Behind a welding robot's elbow lie a belt drive and four cable plugs, which this cover protects from spatter, dust and splashes. The elbow's flat rear face is 140 mm high; seen from behind, it reaches 66 mm to the right and 99 mm to the left of the forearm's roll axis, with well-rounded corners. M5 threads, 11 mm deep, are 46 mm right of the axis at heights ±46 and 57 mm left at ±54.5. A rubber gasket, 0.8 mm thick when squeezed, lies between. The cable loops reach 60 mm behind the face. The cover comes off whenever the belt is changed, and should continue the elbow's rounded shape. 300 a year.

The cable loops, not the belt, set the depth. The cover is 65 mm deep with a 4.5 mm end wall, which leaves 60.5 mm inside, and the gasket adds 0.8 mm.

A rounded, deep shell at 300 a year suits a sand casting in A356. The sides lean in towards the back, so the outside of the pattern draws, and the walls are 4.5 mm. Only the rim is faced, because only the rim seals.

Screws through the full depth would be long and would squeeze the shell. Instead their heads go down 10 mm counterbores to seats 21 mm from the rim. M5 × 30 screws then get about 8 mm of thread, and the heads are out of the spatter. Each screw runs in a boss that is joined to the side wall, which stiffens the rim where the gasket is pressed. The thin wall freezes before the boss and cannot feed it, so the foundry sets a feeder on each boss at the rim, which is faced anyway.

Straight bosses would have no draft over nearly 60 mm of depth, and would tear the sand. So they have 1.5° a side, and widen from 15 mm across at the rim to 18 mm at the end wall. That leaves each boss thickest away from its feeder, so the foundry also sets a chill in the mould against the end wall behind each boss, and the metal freezes from there towards the rim.

The model, in build123d:

```python
"""Rear cover. x runs forward, y to the left and z up from the elbow's pivot: the roll axis lies at z = 145, the elbow's rear face at x = -50."""

import math
from bisect import bisect
from functools import cache
from itertools import accumulate
from typing import NamedTuple
from build123d import *

ELBOW_RISE = 145  # from the elbow's pivot up to the forearm's roll axis
DRAFT = 1.5
STOCK = 3  # on cast faces that are machined
LEAD_IN = 0.5
CLEARANCE = {3: 3.4, 4: 4.5, 5: 5.5, 6: 6.6, 8: 9, 10: 11, 12: 13.5, 16: 18}
COUNTERBORE = {3: 6.5, 4: 8, 5: 10, 6: 11, 8: 15, 10: 18, 12: 20}


def polar(r, angle, about=(0, 0)):
    return (about[0] + r * math.cos(math.radians(angle)), about[1] + r * math.sin(math.radians(angle)))


def fore(x, y=0, z=0):
    """Looks forward; sketched in y and z."""
    return Plane((x, y, z), x_dir=(0, 1, 0), z_dir=(1, 0, 0))


def aft(x, y=0, z=0):
    """Looks back; sketched in -y and z."""
    return Plane((x, y, z), x_dir=(0, -1, 0), z_dir=(-1, 0, 0))


def flat_face(edges):
    face = Face(Wire(edges))
    return face if face.normal_at().Z > 0 else -face


def outline(*corners):
    """A face with straight sides through (x, y), or (x, y, radius) where the corner is round."""
    points, ends = [Vector(*c[:2]) for c in corners], []
    for k, (p, c) in enumerate(zip(points, corners)):
        a, b = (points[k - 1] - p).normalized(), (points[(k + 1) % len(points)] - p).normalized()
        r, half = c[2] if len(c) > 2 else 0, math.acos(a.dot(b)) / 2
        ends.append((p + a * (r / math.tan(half)), p + (a + b).normalized() * (r / math.sin(half) - r), p + b * (r / math.tan(half))) if r else (p, p,
                p))
    edges = []
    for before, (start, middle, end) in zip([ends[-1], *ends], ends):
        edges += [Edge.make_line(before[2], start)] if (start - before[2]).length > 1e-6 else []
        edges += [Edge.make_three_point_arc(start, middle, end)] if start != end else []
    return flat_face(edges)


def oblong(x0, x1, y0, y1, r=0):
    return outline((x0, y0, r), (x1, y0, r), (x1, y1, r), (x0, y1, r))


def band(*wheels):
    """The face inside a band that runs anticlockwise round circles (x, y, r); a circle with r below 0 presses it in."""
    sides = []
    for (x, y, r), (u, v, s) in zip(wheels, [*wheels[1:], wheels[0]]):
        sides.append(math.degrees(math.atan2(v - y, u - x) - math.acos(max(-1, min(1, (r - s) / math.hypot(u - x, v - y))))))
    edges = []
    for k, (x, y, r) in enumerate(wheels):
        sweep = (sides[k] - sides[k - 1]) % 360 - 360 * (r < 0)
        edges.append(Edge.make_three_point_arc(*(polar(r, sides[k - 1] + f * sweep, (x, y)) for f in (0, 0.5, 1))))
        u, v, s = wheels[(k + 1) % len(wheels)]
        a, b = polar(r, sides[k], (x, y)), polar(s, sides[k], (u, v))
        edges += [Edge.make_line(a, b)] if math.dist(a, b) > 1e-3 else []
    return flat_face(edges)


def slot(a, b, d):
    return band((*a, d / 2), (*b, d / 2))


def turned(profile, plane=Plane.XY, mode=Mode.ADD):
    """Revolves (radius, height) points about the plane's normal."""
    revolve(plane * (Plane.XZ * outline(*profile)), Axis(plane.origin, plane.z_dir), mode=mode)


def prism(profile, z0, z1, plane=Plane.XY, mode=Mode.ADD):
    profiles = profile if isinstance(profile, list) else [profile]
    extrude([plane.offset(z0) * f for f in profiles], z1 - z0, dir=plane.z_dir, mode=mode)


def section(x, y0, y1, z0, z1, n):
    """The outline across X at x, widest at z = 0. n: 2 an ellipse, 3 full, 6 nearly square. Both halves lean in by 2 degrees."""
    y, half, edges = (y0 + y1) / 2, (y1 - y0) / 2, []
    for high in (z1, z0):
        lean = math.tan(math.radians(DRAFT + 0.5)) * abs(high)
        turns = [k * math.pi / 400 for k in range(401)]
        rise = [abs(math.sin(t)) ** (2 / n) if 0 < k < 400 else 0 for k, t in enumerate(turns)]
        fine = [Vector(x, y + (half - lean * r) * math.copysign(abs(math.cos(t)) ** (2 / n), math.cos(t)), high * r) for t, r in zip(turns, rise)]
        run = [0, *accumulate((b - a).length for a, b in zip(fine, fine[1:]))]
        spots = [(bisect(run, s := run[-1] * k / 12) - 1, s) for k in range(1, 12)]
        points = [fine[0], *(fine[i] + (fine[i + 1] - fine[i]) * ((s - run[i]) / (run[i + 1] - run[i])) for i, s in spots), fine[-1]]
        ways = [Vector(0, -lean, way * high).normalized() * (run[-1] / 12) for way in (1, -1)]
        edges.append(Edge.make_spline(points, ways, parameters=list(range(13)), scale=False))
    return Wire(edges)


def even(rows, count=16):
    """Rows at even steps, on curves that pass through the given ones and never overshoot them."""
    steps = [math.hypot(b[0] - a[0], max(abs(v - u) for u, v in zip(a[1:5], b[1:5]))) for a, b in zip(rows, rows[1:])]
    rates = [[(v - u) / h for u, v in zip(a, b)] for a, b, h in zip(rows, rows[1:], steps)]
    slopes = [rates[0], *([2 * p * q / (p + q) if p * q > 0 else 0 for p, q in zip(a, b)] for a, b in zip(rates, rates[1:])), rates[-1]]
    out = []
    for i in range(count):
        s, k = i * sum(steps) / (count - 1), 0
        while k < len(steps) - 1 and s > steps[k]:
            s, k = s - steps[k], k + 1
        t, h = s / steps[k], steps[k]
        out.append([(1 + 2 * t) * (1 - t) ** 2 * a + t * (1 - t) ** 2 * h * p + t * t * (3 - 2 * t) * b + t * t * (t - 1) * h * q
                    for a, b, p, q in zip(rows[k], rows[k + 1], slopes[k], slopes[k + 1])])
    return out


def sculpted(rows, at=Plane.XY):
    """A smooth solid through rows (x, y0, y1, z0, z1, n) in the plane's axes."""
    return Solid.make_loft([at * section(*row) for row in even(rows)])


def inside(rows, wall):
    return [(x, y0 + wall, y1 - wall, z0 + wall, z1 - wall, n) for x, y0, y1, z0, z1, n in rows]


class Flat(NamedTuple):
    """A face or pocket floor: what stands over the area, up to the height, is milled away."""
    name: str
    plane: Plane
    area: Face
    height: float
    open_sided: bool = False


class Seat(NamedTuple):
    """A round seat that is sunk into the plane."""
    name: str
    plane: Plane
    d: float
    depth: float
    lead_in: float = LEAD_IN


class LeadIn(NamedTuple):
    """The chamfer at the far mouth of a seat that is cut from the other side."""
    name: str
    plane: Plane
    d: float


class Holes(NamedTuple):
    """Drilled, tapped or reamed holes into the plane; sunk is a counterbore's diameter and depth."""
    name: str
    plane: Plane
    points: list
    d: float
    depth: float
    kind: str = "drill"
    through: bool = False
    sunk: tuple = ()
    pitch: float = 0


def passing(name, plane, points, size, depth, sunk=0):
    return Holes(name, plane, points, CLEARANCE[size], depth, "drill", True, (COUNTERBORE[size], sunk) if sunk else ())


def pilot_drill(holes):
    """Diameter and depth of the hole that is drilled for a tap or a reamer."""
    if holes.kind == "ream":
        return round(holes.d) - 0.2, holes.depth + 1
    return round((holes.d - holes.pitch + 0.001) * 20) / 20, holes.depth + 2 * holes.pitch


def machine(features):
    """Cuts the features from the piece that is being built."""
    for f in features:
        if isinstance(f, Flat):
            prism(f.area, 0, f.height, f.plane, Mode.SUBTRACT)
        elif isinstance(f, Seat):
            r = f.d / 2
            mouth = [(r, -f.lead_in), (r + f.lead_in, 0)] if f.lead_in else [(r, 0)]
            turned([(0, -f.depth), (r, -f.depth), *mouth, (0, 0)], f.plane, Mode.SUBTRACT)
        elif isinstance(f, LeadIn):
            turned([(0, -LEAD_IN), (f.d / 2, -LEAD_IN), (f.d / 2 + LEAD_IN, 0), (0, 0)], f.plane, Mode.SUBTRACT)
        else:
            r = f.d / 2
            profile = [(0, -f.depth), (r, -f.depth)]
            if f.kind in ("tap", "ream") and not f.through:
                d, depth = pilot_drill(f)
                profile = [(0, -depth - 0.18 * d), (d / 2, -depth), (d / 2, -f.depth), (r, -f.depth)]
            profile += [(r, -f.sunk[1]), (f.sunk[0] / 2, -f.sunk[1]), (f.sunk[0] / 2, 0)] if f.sunk else [(r, 0)]
            hole = Solid.revolve(Plane.XZ * outline(*profile, (0, 0)), 360, Axis.Z)
            add([f.plane.location * Pos(x, y) * hole for x, y in f.points], mode=Mode.SUBTRACT)


ELBOW_BACK = -50
ALONG_J4 = Plane((0, 0, ELBOW_RISE), x_dir=(1, 0, 0), z_dir=(0, 1, 0))
REAR_COVER = [(ELBOW_BACK + STOCK, -70.3, 70.3, -66.3, 99.3, 4), (-85, -68, 68, -64, 97, 4), (-101, -65, 65, -61, 94, 4), (-111, -58, 58, -54, 87, 4),
              (-115, -49, 49, -45, 78, 4)]
BACK_PLANE = aft(ELBOW_BACK, 0, ELBOW_RISE)
REAR_SCREWS = [(46, -46), (46, 46), (-57, -54.5), (-57, 54.5)]
REAR_WALL, REAR_GRIP, REAR_BOSS_D = 4.5, 21, 15  # the bosses are measured at the rim, and widen by the draft towards the end wall


@cache
def rear_cover_room():
    depth = ELBOW_BACK - REAR_COVER[-1][0]
    with BuildPart() as p:
        add(sculpted([(x + REAR_WALL * (x < -105) + 2 * (x > -60), *rest) for x, *rest in inside(REAR_COVER, REAR_WALL)], ALONG_J4))
        lean = math.tan(math.radians(DRAFT))
        for x, y in REAR_SCREWS:
            loft([BACK_PLANE.offset(z) * slot((x, y), (1.14 * x, 1.2 * y), REAR_BOSS_D + 2 * lean * z) for z in (-2 * STOCK, depth)], ruled=True,
                 mode=Mode.SUBTRACT)
    return p.part


@cache
def rear_cover_casting():
    with BuildPart() as p:
        add(sculpted(REAR_COVER, ALONG_J4))
        add(rear_cover_room(), mode=Mode.SUBTRACT)
    return p.part


def rear_cover_features():
    depth = ELBOW_BACK - REAR_COVER[-1][0]
    return [Flat("rim", fore(ELBOW_BACK, 0, ELBOW_RISE), oblong(-92, 125, -96, 96, 25), STOCK, True),
            passing("screws", BACK_PLANE.offset(depth), REAR_SCREWS, 5, depth, depth - REAR_GRIP)]


@cache
def make_rear_cover():
    with BuildPart() as p:
        add(rear_cover_casting())
        machine(rear_cover_features())
    return p.part


result = make_rear_cover()
```
